Design the last pulley of a robot arm's shoulder drive. It turns the upper arm and also houses one of the arm's two pivot bearings. Datum: the inner face of the arm's side plate.

- The belt has 3 mm GT teeth and is 15 mm wide. Its middle runs 10 mm from the datum.
- A flanged 16-tooth pinion drives it and guides the belt. The reduction must lie between 4.5 and 5.
- The pivot bearing is 22 mm outside, 6 mm wide, with an inner ring 14 mm across. It goes in from the side away from the plate.
- The plate is 3 mm thick, with a 23 mm central hole and four 4.5 mm holes on a 32 mm circle.
- Torque is 11.2 N m rated and 22.4 N m at stall.
- Outside diameter: at most 85 mm.
- 500 a year, dry indoor use.

A large wheel keeps the belt's pull down. With 78 teeth the reduction is 4.875 and the rated pull is 11.2 / 0.0372 = 301 N. The pulley is turned from 6061 toothed bar, so no grooves have to be cut. It has no flanges, because the pinion's flanges guide the belt.

The toothed body is 16 mm wide for the 15 mm belt. A hub 44 mm across and 2 mm thick sets the belt's middle 10 mm from the plate. A 22.96 mm spigot, 2.5 mm long, centres the plate without standing through it.

The bearing seat is 11 mm deep and ends on a lip with a 19 mm bore. That puts the bearing exactly under the middle of the belt, so the pull doesn't tilt the pulley. Four M4 threads on the 32 mm circle carry 11.2 / (4 × 0.016) = 175 N each at rated torque.

CAD program (CadQuery, mm):

```python
"""Shoulder pulley. z = 0 is the face away from the arm's plate, where the bearing goes in; the plate's inner face, the datum, lies at z = 18."""

import math
import cadquery as cq

PITCH, LAND, TOOTH_R, TOOTH_H = 3, 0.381, 0.9, 1.14  # 3GT: 1.8 wide, 2.28 over the root
GROOVE_PLAY = 0.03  # a pulley's groove is this much larger than the tooth all round
BELT_WIDTH, WHEEL = 15, 78  # wheel: teeth


def pitch_r(teeth):
    return teeth * PITCH / (2 * math.pi)


def polar(r, angle):
    return r * math.cos(math.radians(angle)), r * math.sin(math.radians(angle))


def ring_of(r, count, start=0):
    return [polar(r, start + k * 360 / count) for k in range(count)]


LEAD_IN, PRESS = 0.3, 0.01  # chamfer at a seat; interference of a press fit
STEADY_OUTSIDE, STEADY_WIDTH = 22, 6  # ball bearing 6900ZZ, 10 x 22 x 6: an axle's far bearing, in the output pulley under its belt
OUTPUT_BORE, OUTPUT_SCREWS = 19, ring_of(16, 4, 45)
OUTPUT_SPIGOT_D, OUTPUT_SPIGOT_L, OUTPUT_PLAY = 23, 2.5, 0.04  # centres the far plate on the pulley
SHOULDER_HUB_D, SHOULDER_HUB_L = 44, 2  # holds the shoulder pulley off its plate
BELT_PLAY = 1


def toothed(teeth):
    """A timing pulley's section, with a groove on +x."""
    pitch_radius = pitch_r(teeth)
    r, root, diagonal = TOOTH_R + GROOVE_PLAY, TOOTH_H - TOOTH_R, math.sqrt(0.5)
    half = [(r + root, 0), (r + root * (1 - diagonal), root * (1 - diagonal)), (r, root)]
    tooth = [*((-s, depth) for s, depth in half), (0, root + r), *half[::-1], (PITCH - r - root, 0)]

    def point(s, depth):
        return polar(pitch_radius - LAND - depth, math.degrees(s / pitch_radius))

    section = cq.Workplane("XY").moveTo(*point(*tooth[0]))
    for k in range(teeth):
        p = [point(k * PITCH + s, depth) for s, depth in tooth]
        section = (
            section.threePointArc(p[1], p[2])
            .threePointArc(p[3], p[4])
            .threePointArc(p[5], p[6])
            .lineTo(*p[7])
        )
    return section.close()


width = BELT_WIDTH + BELT_PLAY
lip = (width + STEADY_WIDTH) / 2  # the bearing stops on it

# Outside: the toothed rim, the hub and the spigot
pulley = (
    toothed(WHEEL)
    .extrude(width)
    .faces(">Z").workplane()
    .circle(SHOULDER_HUB_D / 2)
    .extrude(SHOULDER_HUB_L)
    .faces(">Z").workplane()
    .circle((OUTPUT_SPIGOT_D - OUTPUT_PLAY) / 2)
    .extrude(OUTPUT_SPIGOT_L)
    .faces(">Z").edges()
    .chamfer(LEAD_IN)
)

# Inside: the bore, and the bearing's seat from the other side
pulley = (
    pulley.faces(">Z").workplane()
    .hole(OUTPUT_BORE)
    .faces("<Z").workplane()
    .circle((STEADY_OUTSIDE - PRESS) / 2)
    .cutBlind(-lip)
    .faces("<Z").edges("%CIRCLE").edges(cq.selectors.RadiusNthSelector(-1))
    .chamfer(LEAD_IN)
)

result = pulley.faces(">Z").workplane().pushPoints(OUTPUT_SCREWS).hole(4)
```
